The circuit board of a disk drive hangs over a shallow recess in the base. Its screws at (-44.6, 34.1), (18.9, 18.6) and (39.6, 18.6) leave the long inner edge free to buzz. Support that edge from the recess floor, 2.2 mm behind the board. (Drive centreline and connector end as datum, mm.)

- The board's edge runs from (9.9, 32.1) to (-24.2, 23.3) with a 12 mm bend, then up to (-24.2, 40.3). From x 21.6 to 40.6 it lies at y 28.7.
- The recess wall is 1.5 or more outside that edge, and at y 33.9 for x above 9. Cover most of the wide gap there, to keep dirt out.
- Stay clear of a 5 mm boss at (39.6, 22.8) and of 7 mm square heat pads at (9.2, 17.3) and (-34.3, 20.9).
- A flat cable, 0.2 mm thick, enters the recess to the left of the strip's upper end. Its near edge runs from (-26.7, 42.3) to (-28.7, 40.1); don't lay the strip across it.

The board must not be bent. The case gets warm. 2,000,000 a year.

A soft strip along the edge does the job; a hard rib would bend the board or miss it, depending on tolerances. Foam sheet 3 mm thick is squeezed to 2.2 mm, by 27%, so it stays in touch without pushing hard.

The strip follows the board's edge 0.2 to 0.6 mm inside it, round the bend and up to y 42.3. It is a little over 3 mm wide there, enough to cut and handle without tearing, and it keeps off both heat pads. Its upper left corner is rounded by 2.2 mm and only just meets the cable's edge, where soft foam does no harm.

Toward the right it widens to 5.3 mm, from y 27.5 to 32.8. Only the first 1.2 mm lies under the board; the rest covers the gap and ends about 1 mm short of the recess wall. The lower edge passes the boss by 2.2 mm.

It is one flat outline with rounded corners, so a steel-rule die cuts it in one stroke. The radii at (21, 32.8) and (19, 31.6) are 4 mm, which takes 1.1 mm each of a slope only 2.3 mm long. Radii of 5 mm would take 1.4 mm each, and the outline would double back by 0.4 mm.

The model, in FreeCAD:

```python
"""Cushion."""

import math

import FreeCAD as App
import Part
from FreeCAD import Vector

CUSHION = [(40, 27.5, 1), (40, 32.8, 3), (21, 32.8, 4), (19, 31.6, 4), (10, 31.6, 10), (-24.6, 22.6, 12.6), (-24.4, 42.3, 1.2), (-27.9, 42.3, 2.2), (-28.2, 18.8, 16.2), (8, 27.5, 10)]
CUSHION_T = 3


def outline(corners):
    """Draws the closed outline through the corners (x, y, radius), each rounded by its own radius."""
    arcs = []
    for i, (x, y, r) in enumerate(corners):
        corner = Vector(x, y, 0)
        back = (Vector(*corners[i - 1][:2], 0) - corner).normalize()
        ahead = (Vector(*corners[(i + 1) % len(corners)][:2], 0) - corner).normalize()
        half = back.getAngle(ahead) / 2
        start = corner + back * (r / math.tan(half))
        middle = corner + (back + ahead).normalize() * (r / math.sin(half) - r)
        end = corner + ahead * (r / math.tan(half))
        arcs.append((start, middle, end))
    edges = []
    for i, (start, middle, end) in enumerate(arcs):
        following = arcs[(i + 1) % len(arcs)][0]
        edges.append(Part.Arc(start, middle, end).toShape())
        edges.append(Part.LineSegment(end, following).toShape())
    return Part.Wire(edges)


corners = CUSHION
t = CUSHION_T

result = Part.Face(outline(corners)).extrude(Vector(0, 0, t))
Part.show(result)
```
